This is the carrier for one half of a pool robot's brush roller; each robot has two, 40,000 a year. It sits fast on a 10 mm stainless shaft that has one flat, 12 mm long and 4 mm from the axis. Take the middle of the flat as datum. There is free length of 60.5 mm each way, but a fixed bearing boss 20 mm in diameter reaches in from the outer end to 56 mm.

Four finned rubber sleeves go on, two from each end. Each is 28.7 mm long with a 42.2 mm bore and four inner grooves 2 mm wide. The roller turns at 78 rpm under water, and a jam puts up to 1.3 N m through it.

Torque has to pass from the flat to the rubber without loose parts. ASA is therefore moulded straight onto the shaft: it fills the flat and needs no pin or screw. Even if only the flat held, 1.3 N m would press its edge with about 36 MPa. That is high for ASA, but occurs only in a jam.

The core is a tube 119 mm long, 44 mm at the middle and 42.6 mm at its ends. The taper releases the mould and lets each sleeve start with only 0.4 mm of stretch. Four keys, 0.8 mm high, fit the sleeves' grooves. A 50 mm collar in the middle gives both pairs a stop.

Inside, a web and four ribs on each side tie the tube to a 40 mm long hub. The ends stay open, with a bore of 39 mm, so the bearing boss can reach in. The web has four 7 mm holes.

The model, in CadQuery:

```python
"""Brush core. Moulded onto its shaft, whose flat keys it; four ribs key the sleeves."""

import math
import cadquery as cq

THIN_FILLET = 1.2
RIB_FILLET = 0.75
CORE_D = 44
CORE_L = 119
CORE_COLLAR = 3
CORE_HUB = 20
CORE_FLAT = 4
CORE_FLAT_L = 12
CORE_KEYS, CORE_KEY_W, CORE_KEY_H = 4, 2, 0.8
BRUSH_SHAFT_D = 10


def rounded_outline(length, width, radius, at):
    outline = cq.Sketch().rect(length, width).vertices().fillet(radius).reset()
    return outline.moved(cq.Location(at))


def rib_root(edge):
    """Where a rib meets the floor, the hub or the sleeve, but not the rib's own top edges."""
    c = edge.Center()
    across, along = sorted((abs(c.x), abs(c.y)))
    on_rib = across < 1.1 and 7 < along < 19.2 and 1.1 < c.z < 19.1
    return on_rib and not (c.z > 18.9 and 8 < along < 18)


r, half = CORE_D / 2, CORE_L / 2
outline = [
    (0, 0),
    (r + 3, 0),
    (r + 2.95, CORE_COLLAR / 2),
    (r, CORE_COLLAR / 2),
    (r - 0.7, half),
    (r - 2.5, half),
    (r - 3.2, 1.2),
    (7.7, 1.2),
    (7.4, CORE_HUB),
    (0, CORE_HUB),
    (0, 0),
]
section = (
    cq.Sketch()
    .polygon(outline)
    .vertices(cq.selectors.BoxSelector((7.5, 1, -1), (r - 3, 1.4, 1)))
    .fillet(THIN_FILLET)
    .reset()
    .vertices(cq.selectors.NearestToPointSelector((r, CORE_COLLAR / 2, 0)))
    .fillet(RIB_FILLET)
    .reset()
)
core = cq.Workplane("XZ").placeSketch(section).revolve(360, (0, 0, 0), (0, 1, 0))

# Walls, ribs or bosses on a base, with a fillet at their roots.
rib = cq.Workplane("XY", origin=(13.3, 0, 0.5)).rect(13.6, 2).extrude(18.5, taper=0.6)
for k in range(4):
    core = core.union(rib.rotate((0, 0, 0), (0, 0, 1), 90 * k))
core = core.edges().filter(rib_root).fillet(THIN_FILLET / 2)

key = (
    cq.Workplane("XY")
    .placeSketch(
        rounded_outline(CORE_KEY_H + 1, CORE_KEY_W + 0.6, 0.3, (r + CORE_KEY_H / 2 - 0.5, 0, 0)),
        rounded_outline(CORE_KEY_H + 1, CORE_KEY_W - 0.6, 0.3, (r + CORE_KEY_H / 2 - 1.2, 0, half)),
    )
    .loft(ruled=True)
)
for k in range(CORE_KEYS):
    core = core.union(key.rotate((0, 0, 0), (0, 0, 1), 360 * k / CORE_KEYS))

holes = (
    cq.Workplane("XY")
    .pushPoints(
        [
            (13.3 * math.cos(math.radians(45 + 90 * k)), 13.3 * math.sin(math.radians(45 + 90 * k)))
            for k in range(4)
        ]
    )
    .circle(3.5)
    .extrude(2, both=True)
)
shaft = (
    cq.Workplane("XY")
    .circle(BRUSH_SHAFT_D / 2)
    .extrude(CORE_HUB)
    .cut(
        cq.Workplane("XY")
        .box(10, 20, CORE_FLAT_L, centered=(False, True, True))
        .translate((CORE_FLAT, 0, 0))
    )
)
core = core.cut(holes).cut(shaft)

result = core.mirror("XY", union=True)
```
